A drive tray needs an electrical screen across its front that still breathes. x is from the centreline, y forward from the screen's rear face, z from mid-height.

- Air: 0.6 l/s at 5 Pa; vent holes at most 5 mm across.
- Below: steel floor, 103.6 wide, top at z −13.2, front edge y 11.8, with 2.5 mm pips at (±30, y 7).
- Above: a spring strip on a surface at z 13.2. Six hooks, 6.5 wide, every 16.4 from x −34, catch an edge at y 13.3. Three 1.8 mm hooks enter the wall at x −17.2, −1.2, 14.8, z 9.5.
- Front cover: 3 mm screws at (−32.4, 0), (30, 0); 2.4 pegs at (−38, 0), (38.2, 0). Its top edge needs holding at x −9.4 and 7, z 12, y 17 to 18.5.
- 2 mm rivets: (−45, 2.1), (43, 5.1), (−33.7, −5.2), (34.5, −5.2).
- Light guides: x 49.3, z −2 to 4.6.
- Left front corner: a lever's two hooked cheeks swing here, 10.1 to 13.6 above and below mid-height. They reach back to y 5.3 at x −48.4, and in to x −42.9 at y 14.4.
- Coil spring, 3.5 inside: seat at (37.8, 6.4).
- 500,000 yearly.

Galvanised 0.6 mm steel conducts, welds to the floor and suits a progressive die. It is a channel: a wall with a flange above and below.

The 52 hexagons are 3.8 mm across flats, so 4.4 across corners, and pass 650 mm². The air moves at 0.92 m/s, a head of 0.5 Pa. The webs are 0.8 mm, more than the sheet's thickness, so they can be pierced. Three holes in the top row also take the strip's rear hooks.

The upper flange has openings from y 13.3 for the front hooks. Between them two tongues, 3.7 mm wide, step down 0.9 mm and reach y 18.3, under the cover's edge.

A hole and a slot in the lower flange fit the pips; one peg also has a slot, so neither pair fights over its spacing. A drawn collar, 2.8 mm across, centres the coil spring. A notch at the right passes the light guides.

The part in CadQuery (millimetres):

```python
"""Shield."""

import math

import cadquery as cq

POCKET_X = 51
PAN_T = 0.8
WALL_X = POCKET_X + PAN_T
PAN_FRONT = 11.8
PIPS = [(-30, 7), (30, 7)]
PIP_D = 2.5
MID = 14
SCREWS = [(-32.4, 0), (30, 0)]
SCREW_D = 3
PEGS, PEG_D, PEG_SLOT = [(-38, 0), (38.2, 0)], 2.4, 4.4
OUTER_RIVETS, INNER_RIVETS = [(-45, 2.1), (43, 5.1)], [(-33.7, -5.2), (34.5, -5.2)]
RIVET_D = 2
SHIELD_T, SHIELD_R, SHIELD_Z, FLANGE_Y = 0.6, 0.8, MID - PAN_T, 16.6
SHIELD_SECTION = [(FLANGE_Y, SHIELD_Z), (0, SHIELD_Z), (0, -SHIELD_Z), (PAN_FRONT, -SHIELD_Z),
                  (PAN_FRONT, SHIELD_T - SHIELD_Z), (SHIELD_T, SHIELD_T - SHIELD_Z),
                  (SHIELD_T, SHIELD_Z - SHIELD_T), (FLANGE_Y, SHIELD_Z - SHIELD_T)]
CORNER = [(-WALL_X, 4.5), (-46, 4.5), (-40.7, 10)]  # clears the lever's hooks
HEX_AF, HEX_PITCH, HEX_STEP, HEX_X, HEX_COLUMNS, HEX_ROWS = 3.8, 4.6, 4, -25.2, 13, 4
HEX_TOP = (HEX_ROWS - 0.5) * HEX_PITCH / 2 + HEX_AF / 2
EYE_Y, EYE_L, EYE_W, TONGUE_W, TONGUE_Z = 13.3, 2.5, 7.7, 3.7, SHIELD_Z - 1.2
TONGUE_SECTION = [(18.3, TONGUE_Z), (15.7, TONGUE_Z), (14, SHIELD_Z - SHIELD_T / 2),
                  (EYE_Y, SHIELD_Z - SHIELD_T / 2)]  # two tongues step down and tuck into the bezel
COLLAR_D, COLLAR_H = 2.2, 0.6  # seat of the button spring
FINGERS = 11
FINGER_PITCH = 8.2
STRIP_X = -38.1
FINGER_X = [STRIP_X + (i + 0.5) * FINGER_PITCH for i in range(FINGERS)]
TONGUES_X = FINGER_X[3], FINGER_X[5]
PIPE_W = 1.9
PIPE_H = 2.2
PIPES_Z = (-0.9, 3.5)
PIPE_NOSE_X = 49.3
PAWL_ARM_Z = 6.4
SPRING_AT = (37.8, PAWL_ARM_Z)


def bent_tongue(section, t):
    """A tongue t thick, centred on x = 0; section lists points on its middle line, with inside radius t at each bend."""
    (y0, z0), (y1, z1), (y2, z2), (y3, z3) = section
    h = t / 2
    skew = h * math.tan(math.atan2(z2 - z1, y1 - y2) / 2)
    upper = [(y0, z0 + h), (y1 + skew, z1 + h), (y2 + skew, z2 + h), (y3, z3 + h)]
    lower = [(y3, z3 - h), (y2 - skew, z2 - h), (y1 - skew, z1 - h), (y0, z0 - h)]

    def edge_at(point):
        return cq.selectors.NearestToPointSelector((0, *point))

    return (
        cq.Workplane("YZ", origin=(-TONGUE_W / 2, 0, 0))
        .polyline(upper + lower).close()
        .extrude(TONGUE_W)
        .edges(edge_at(upper[1]) + edge_at(lower[1])).fillet(t)  # inside of the bends
        .edges(edge_at(upper[2]) + edge_at(lower[2])).fillet(2 * t)  # outside of the bends
    )


shield = (
    cq.Workplane("YZ", origin=(-WALL_X, 0, 0))
    .polyline(SHIELD_SECTION).close()
    .extrude(2 * WALL_X)
    .edges("|X").edges(">>Y[1]").fillet(SHIELD_R)
    .edges("|X").edges("<Y").fillet(SHIELD_R + SHIELD_T)
)

# outline of the flanges, and eyes for the finger strip
corner = (
    cq.Workplane("XY", origin=(0, 0, -SHIELD_Z))
    .polyline([*CORNER, (CORNER[2][0], FLANGE_Y), (-WALL_X, FLANGE_Y)]).close()
    .extrude(2 * SHIELD_Z)
)
eyes = (
    cq.Workplane("XY")
    .pushPoints([(FINGER_X[i], EYE_Y + EYE_L / 2) for i in (0, 2, 6, 8)])
    .rect(EYE_W, EYE_L)
    .extrude(SHIELD_Z)
    .edges("|Z").fillet(0.3)
)
gaps = (
    cq.Workplane("XY")
    .moveTo(TONGUES_X[0] - 3, EYE_Y)
    .rect(TONGUES_X[1] - TONGUES_X[0] + 6, FLANGE_Y - EYE_Y, centered=False)
    .moveTo(FINGER_X[10] - EYE_W / 2, EYE_Y)
    .rect(WALL_X - FINGER_X[10] + EYE_W / 2, FLANGE_Y - EYE_Y, centered=False)
    .extrude(SHIELD_Z)
)
shield = shield.cut(corner).cut(eyes).cut(gaps)

tongue = bent_tongue(TONGUE_SECTION, SHIELD_T)
for x in TONGUES_X:
    shield = shield.union(tongue.translate((x, 0, 0)))

# a hole and a slot for the pan's pips
pips = (
    cq.Workplane("XY")
    .pushPoints(PIPS[:1]).circle((PIP_D + 0.15) / 2)
    .pushPoints(PIPS[1:]).slot2D(PIP_D + 1, PIP_D + 0.15)
    .extrude(-SHIELD_Z)
)
shield = shield.cut(pips)

collar = (
    cq.Workplane("XZ", origin=(0, SHIELD_T, 0))
    .pushPoints([SPRING_AT]).circle((COLLAR_D + SHIELD_T) / 2)
    .extrude(-COLLAR_H)
)
shield = shield.union(collar)

vents = (
    cq.Workplane("XZ")
    .pushPoints([(HEX_X + i * HEX_STEP, HEX_TOP - HEX_AF / 2 - (j + i % 2 / 2) * HEX_PITCH)
                 for i in range(HEX_COLUMNS) for j in range(HEX_ROWS)])
    .polygon(6, HEX_AF / math.cos(math.pi / 6))
    .extrude(-SHIELD_T - COLLAR_H)
)
holes = (
    cq.Workplane("XZ")
    .pushPoints(SCREWS).circle((SCREW_D + 0.4) / 2)
    .pushPoints(PEGS[:1]).circle((PEG_D + 0.2) / 2)
    .pushPoints(OUTER_RIVETS + INNER_RIVETS).circle((RIVET_D + 0.1) / 2)
    .pushPoints([SPRING_AT]).circle(COLLAR_D / 2)
    .pushPoints(PEGS[1:]).slot2D(PEG_SLOT, PEG_D + 0.2)
    .extrude(-SHIELD_T - COLLAR_H)
)
notch = (  # notch for the light pipes
    cq.Workplane("XZ")
    .moveTo(WALL_X, sum(PIPES_Z) / 2)
    .rect(2 * (WALL_X - PIPE_NOSE_X) + PIPE_W + 1, PIPES_Z[1] - PIPES_Z[0] + PIPE_H + 1)
    .extrude(-SHIELD_T - COLLAR_H)
    .edges("|Y").fillet(0.5)
)
shield = shield.cut(vents).cut(holes).cut(notch)

result = shield
```
